Two of these back up the tube in a hand tube cutter while a wheel presses in from the opposite side. They also keep the cut square.

- Each turns on a fixed, hardened 3 mm pin, between bosses 15.4 mm apart.
- The two pins are parallel, 10.8 mm apart.
- The wheel comes in midway between them, and its edge stops 7 mm short of the plane through the pins. There it must still go at least 1 mm into a tube of 6 mm outside diameter that rests on both rollers.
- The largest tube is 22 mm.

The worst load is 280 N on one roller, with the smallest tube. Expect grease, copper dust and damp. We need 100,000 a year.

The smallest tube sets the diameter. At 9.5 mm, a 6 mm tube's front stands just over 8.5 mm from the pins' plane, so the wheel goes 1.5 mm in. With 8 mm rollers the tube would sink between them and the wheel would reach only about 0.45 mm. At 9.5 mm there is still 1.3 mm between the two rollers.

A length of 15 mm uses nearly all the room between the bosses, which gives the tube the longest line to lie along, and leaves 0.4 mm of end play. The bore is 3.1 mm, 0.1 mm over the pin.

It is a plain turned part in 16MnCr5, case-hardened so that the tube doesn't wear it, then zinc plated against damp. Chamfers of 0.6 mm keep the ends from marking the tube.

CAD program (CadQuery, mm):

```python
"""Roller."""

import cadquery as cq

ROLLER_D, ROLLER_L, ROLLER_CHAMFER = 9.5, 15, 0.6
ROLLER_BORE = 3.1

result = (
    cq.Workplane("XY")
    .circle(ROLLER_D / 2)
    .extrude(ROLLER_L / 2, both=True)
    .edges("%CIRCLE")
    .chamfer(ROLLER_CHAMFER)
    .faces(">Z")
    .workplane(origin=(0, 0, 0))
    .hole(ROLLER_BORE)
)
```
